Enclose a 70 x 90 mm motor on an actuator against dust and splashes. The motor's front face, the datum, rests on a 57 mm land with a flat 25 mm above the axis; around it the cover stands on a sponge gasket whose squeezed top lies 2 mm behind the datum. A separate lid closes the other end 125 mm ahead, on a gasket squeezed to 2 mm. Three 4.4 mm leads arrive from below at one side, each through a grommet for a 6 mm hole in a 1.5 mm panel, with a cable tie behind it, and each needs a slack turn of 40 mm radius round the motor. There is room to 62 mm from the axis on the leads' side and 54 mm elsewhere. The motor must come off with simple tools; 3,000 covers a year.

The motor itself can hold the cover: a 2 mm floor lies between motor face and gasket, so no screws are needed. The floor's opening copies the land with its flat, which stops the cover from turning.

Glass-filled nylon is stiff enough at 2 mm of wall, and moulding gives the duct and lead holes in one shot. The body is a cone, 42.4 mm in radius at the floor and 48 mm at the lid, 125 mm long. The taper releases it from the mould and makes room for the slack turns, which need 42.2 mm where the leads come in.

A duct on one side reaches 55 mm radius and gives the cable ties their space. Its three holes lie side by side in one sloping face, so a single slide forms them all. Round the holes the wall is recessed to the 1.5 mm that the grommets fit.

CAD program (CadQuery, mm):

```python
"""Motor cover.

z = 0 is the floor's outer face, on the gasket; the motor's front face, the datum, is at z = 2, and the lid's end at z = 125.
x points to the leads' side, y up.
"""

import math
import cadquery as cq

LAND_D = 57
LAND_FLAT = 25
COVER_WALL = 2
COVER_L = 125
COVER_R, COVER_END_R, COVER_EDGE = 42.4, 48, 3
SECTOR = (0.6, 29.5, 34)  # raised strips: height, half width at the floor and at the lid
RIDGE = (1.1, 8.5, 9.5)
SIDE_RIB = (0.4, 0.6, 1.8)
DUCT_L, DUCT_R, DUCT_HALF, DUCT_SIDE, DUCT_RAMP = 50, 55, 16, 27, 30  # the cable duct; its sides and its front end slope
DUCT_HOLE_ZS, DUCT_HOLE_IN = (82, 93, 104), 6.5
LID_R = 50.4
MOULD_DRAFT = 1
GROMMET_HOLE = 6
GROMMET_LIP = 1.5
GROMMET_PANEL = 1.5
GROMMET_SEAT_D = 10


def tan(degrees):
    return math.tan(math.radians(degrees))


def polar(radius, degrees):
    return cq.Vector(radius * math.cos(math.radians(degrees)), radius * math.sin(math.radians(degrees)), 0)


def land(depth, play=0.0):
    """The motor's seat; its flat keeps the cover from turning."""
    r, flat = LAND_D / 2 + play, LAND_FLAT + play
    half = math.sqrt(r**2 - flat**2)
    return cq.Workplane("XY").moveTo(-half, flat).threePointArc((0, -r), (half, flat)).close().extrude(depth)


def cover_cone(grow, z0, edge=0.0):
    """The cover's cone, grown by so much, from z0 to the lid, with a round edge at z0."""
    at = lambda z: COVER_R + grow + (COVER_END_R - COVER_R) * z / COVER_L
    body = (
        cq.Workplane("XZ")
        .polyline([(0, z0), (at(z0), z0), (at(COVER_L), COVER_L), (0, COVER_L)])
        .close()
        .revolve(360, (0, 0, 0), (0, 1, 0))
    )
    if edge:
        body = body.faces("<Z").edges().fillet(edge)
    return body


def cover_strip(high, near, far, turn=0):
    """A pair of raised strips, top and bottom, that run the cover's length."""
    return (
        cq.Workplane("XZ")
        .polyline([(-near, 0), (near, 0), (far, COVER_L), (-far, COVER_L)])
        .close()
        .extrude(LID_R, both=True)
        .rotate((0, 0, 0), (0, 0, 1), turn)
        .intersect(cover_cone(high, COVER_EDGE + 1))
    )


def duct_body(grow=0.0):
    root, end = COVER_R - 8, DUCT_R + 5
    half = DUCT_HALF + grow / math.cos(math.radians(DUCT_SIDE))
    corner = math.sqrt(DUCT_R**2 - DUCT_HALF**2)
    at = lambda x: half + (corner - x) * tan(DUCT_SIDE)
    lid = cq.Plane(origin=(0, 0, COVER_L), xDir=(1, 0, 0), normal=(0, 0, -1))
    ramp = cq.Plane(origin=(DUCT_R, 0, COVER_L - DUCT_L), xDir=(0, 1, 0), normal=(-tan(DUCT_RAMP), 0, 1))

    sides = (
        cq.Workplane(lid)
        .polyline([(root, -at(root)), (end, -at(end)), (end, at(end)), (root, at(root))])
        .close()
        .extrude(DUCT_L + 20, taper=MOULD_DRAFT)
    )
    back = cq.Workplane(lid).circle(DUCT_R + grow).extrude(DUCT_L + 20, taper=MOULD_DRAFT)
    above_ramp = cq.Workplane(ramp).workplane(offset=-grow).rect(4 * DUCT_R, 4 * DUCT_R).extrude(2 * DUCT_L)
    return sides.intersect(back).intersect(above_ramp)


def duct_hole(z):
    """The seat of a grommet in the duct's underside; its z points out."""
    corner = cq.Vector(math.sqrt(DUCT_R**2 - DUCT_HALF**2), -DUCT_HALF, z)
    out = polar(1, DUCT_SIDE - 90)
    surface = corner - polar(DUCT_HOLE_IN, DUCT_SIDE) - out * ((COVER_L - z) * tan(MOULD_DRAFT))
    return cq.Plane(origin=surface + out * (GROMMET_PANEL - COVER_WALL), xDir=(0, 0, 1), normal=out)


def grommet_seat(plane):
    hole = cq.Workplane(plane).circle(GROMMET_HOLE / 2).extrude(-GROMMET_PANEL - 0.5)
    seat = cq.Workplane(plane).circle(GROMMET_SEAT_D / 2).extrude(GROMMET_LIP)
    return hole.union(seat)


def cover_room():
    return cover_cone(-COVER_WALL, COVER_WALL, COVER_EDGE - COVER_WALL).union(duct_body(-COVER_WALL))


cover = (
    cover_cone(0, 0, COVER_EDGE)
    .union(cover_strip(*SECTOR))
    .union(cover_strip(*RIDGE))
    .union(cover_strip(*SIDE_RIB, turn=90))
    .union(duct_body())
    .cut(cover_room())
    .cut(land(COVER_WALL, 0.2))
)
for z in DUCT_HOLE_ZS:
    cover = cover.cut(grommet_seat(duct_hole(z)))

result = cover
```
